Stirred liquid tends to spin with its impeller instead of mixing. This part stands at the wall of a glass culture vessel and breaks that swirl. Each vessel gets two of them, one upside down, which together act at four places, 90° apart. Heights are from the inside floor.

- Glass: bore 90 mm, smooth, with nothing to fasten to
- Free sectors: 15° to each side of 0, 90, 180 and 270°, from the wall in to a radius of 30 mm; elsewhere probes and tubes hang up to 7 mm from the wall
- Free height: from 23 mm, above a magnet rotor, to 186 mm, under the lid
- Swirl: up to 90 N mm in all, shared by the four places
- Goes in and out by hand for washing
- Touches the culture; steam at 121 °C
- Yearly need: 1,200

With nothing to fasten to, the part holds itself: an open band, 16 mm high and 254° round when free, with a fin at each end. It is rolled to an outer radius of 47 mm, 2 mm more than the glass's, so it is closed by hand to go in and presses outward. Closing the band by 2 mm takes 193,000 x 0.68 x 2 / (45 x 47) = 124 N mm, which presses it on the glass with about 4 x 124 / 45 = 11 N in all. At a wet friction of 0.2 this holds 0.2 x 11 x 45 = 99 N mm, about twice the 90 / 2 = 45 N mm with which the swirl turns each piece. With only 0.2 mm to close, the band would hold about 10 N mm and slip round, and its fins could strike the probes. In the glass the band is stressed to 124 x 0.4 / 0.68 = 73 MPa; 316L yields at about 200 MPa, so it springs back each time it is taken out. The grip has yet to be tested at full speed.

The two fins stand 99° apart across the opening when free, and 87° in the glass. A second piece, upside down, adds two opposite them. Each fin is 127 mm tall and ends 2 mm short of the other piece's band.

Above the band the fins are 7.5 mm wide and stand 2.4 mm off the glass, so liquid sweeps behind them and cells do not settle there.

Each fin takes 90 / 4 / 39 = 0.58 N. In 0.8 mm sheet its free 111 mm bend by 0.58 x 111³ / (8 x 193,000 x 0.32) = 1.6 mm; 0.5 mm sheet would give four times that.

It is laser cut from 316L, which suits the medium. The fins are bent first, then the band is rolled.

CAD program (OpenSCAD, mm):

```openscad
// Baffle. z = 0 is the band's outer edge, not the vessel's floor: it stands 23.4 mm
// above the inside floor, or at 168.4 mm on the piece that is upside down.

$fn = 360;  // steps of 1°, which end on BAND_ARC

BORE = 90;
BAFFLE_T = 0.8;
BAFFLE_W = 10;
FIN_W = 7.5;
BAFFLE_H = 127;
BAND_H = 16;
BAND_ARC = 127;  // half the band when free; the glass closes it to 133
BAND_END = 3;
BAFFLE_R = BORE / 2 + 2;  // when free, so that the band grips the glass

r = BAFFLE_R;
t = BAFFLE_T;
eps = 0.01;

function turn(p, a) = [p.x * cos(a) - p.y * sin(a), p.x * sin(a) + p.y * cos(a)];
function reverse(v) = [for (i = [len(v) - 1 : -1 : 0]) v[i]];
function flip(v) = [for (p = v) [p.x, -p.y]];

// Rounded corner and fin at the end of the band, d inside the outer skin
function fin(d) = [
    for (p = concat(
        [for (a = [0 : 5 : 90])
            [r - 2 * t + (2 * t - d) * cos(a), BAND_END - 2 * t + (2 * t - d) * sin(a)]],
        [[r - BAFFLE_W, BAND_END - d]]
    )) turn(p, BAND_ARC)
];

// Whole line of the baffle from fin to fin, d inside the outer skin
function skin(d) = concat(
    reverse(flip(fin(d))),
    [for (a = [-BAND_ARC : 360 / $fn : BAND_ARC]) (r - d) * [cos(a), sin(a)]],
    fin(d)
);

module sleeve(d, bore, length) {
    difference() {
        cylinder(d = d, h = length);
        translate([0, 0, -eps])
            cylinder(d = bore, h = length + 2 * eps);
    }
}

difference() {
    linear_extrude(BAFFLE_H)
        polygon(concat(skin(0), reverse(skin(t))));
    translate([0, 0, BAND_H])
        sleeve(2 * r + 2, 2 * (r - BAFFLE_W + FIN_W) + 0.2, BAFFLE_H);
}
```
